Between the two belt stages of each arm drive runs a short countershaft. Please design it. Distances run along its axis from the outer end of the first bearing.

- First bearing: 6 bore, 0 to 3. Next to it lie a 0.3 shim and a 0.5 belt flange, both with holes just over 6.
- Output belt: 3 mm pitch (3GT), 6 wide, from 3.9 to 9.9. It drives a 70-tooth pulley at 5:1.
- Driven pulley of the first stage: aluminium, 7.00 bore, 10.1 to 16.5. It must never slip, and it also guides the output belt's other edge.
- Second bearing: 6 bore, 17 to 20.

Both bearings are fixed in a housing that is screwed shut, and mustn't be squeezed by it. The output belt pulls 105 N running and 147 N at stall. Speed is about 83 rpm, in both directions. Each arm has two drives, so 800 a year.

Five to one against 70 teeth gives 14 teeth, only 12.6 over the tips. A separate pulley that small has little room for a screw, so I cut the teeth into the shaft itself. The toothed part is 6.3 long, just over the belt's width.

C45, turned, with the grooves milled. They bottom at radius 5.2, above the steps on either side, so the cutter runs out freely. The journals are ground to 5.992 and slide into their bearings.

The driven pulley goes on a ground 7.04 seat, a press fit in its 7.00 bore, and stops against the teeth. At stall the shaft passes 147 × 0.00668 = 0.98 N m, or 14 MPa in the seat. The press must hold that torque warm, which is to be tested.

The shoulder for the second bearing stands 0.2 short of it. That end float keeps the closing housing from loading the balls.

The model, in CadQuery:

```python
"""Pinion shaft, along Z. The outer end of the first bearing, the brief's zero, lies at Z = 12.5."""

import math
import cadquery as cq


class GT3:
    pitch, cord, depth, bottom, mouth = 3, 0.381, 1.14, 1.7, 3


def pitch_r(teeth, kind):
    return teeth * kind.pitch / (2 * math.pi)


def tip_r(teeth, kind):
    return pitch_r(teeth, kind) - kind.cord


LEAD = 0.3  # lead-in at the shaft's two ends
MF106 = (6, 10, 3, 11.2, 0.6)
JOURNAL_PLAY = 0.008
CHEEK_X = 12.5
CHEEK_T = 3
COVER_X = CHEEK_X + CHEEK_T
PINION_TEETH = 14
BELT_ROOM_DEPTH = 14
PINION_X, MIDDLE_X, MIDDLE_SEAT, PINION_BEARING_X = 16.3, 22.6, 7, COVER_X + BELT_ROOM_DEPTH
PINION_FLOAT = 0.2  # end float, so that closing the housing doesn't squeeze the pinion's bearings
PINION_SHOULDER = PINION_BEARING_X - PINION_FLOAT
PRESS = 0.04


def turned(*profile):
    """A profile of (radius, z) turned about Z."""
    return cq.Workplane("XZ").polyline(profile).close().revolve(360, (0, 0, 0), (0, 1, 0))


def groove_circles(teeth, kind):
    """Distance from the axis and diameter of a groove's round bottom, and of the arc that flares its mouth."""
    tip = tip_r(teeth, kind)
    return (tip - kind.depth + kind.bottom / 2, kind.bottom), (tip + 0.32 * kind.mouth, kind.mouth)


def belt_teeth(teeth, kind, z0, z1):
    body = cq.Workplane("XY", origin=(0, 0, z0)).circle(tip_r(teeth, kind)).extrude(z1 - z0)
    for r, d in groove_circles(teeth, kind):
        body = body.polarArray(r, 0, 360, teeth).circle(d / 2).cutBlind(z1 - z0)
    return body


r, hub, end = (MF106[0] - JOURNAL_PLAY) / 2, (MIDDLE_SEAT + PRESS) / 2, PINION_SHOULDER + MF106[2]
shaft = turned((0, CHEEK_X), (r - LEAD, CHEEK_X), (r, CHEEK_X + LEAD), (r, MIDDLE_X), (hub, MIDDLE_X), (hub, PINION_SHOULDER),
               (r, PINION_SHOULDER), (r, end - LEAD), (r - LEAD, end), (0, end))

result = shaft.union(belt_teeth(PINION_TEETH, GT3, PINION_X, MIDDLE_X))
```
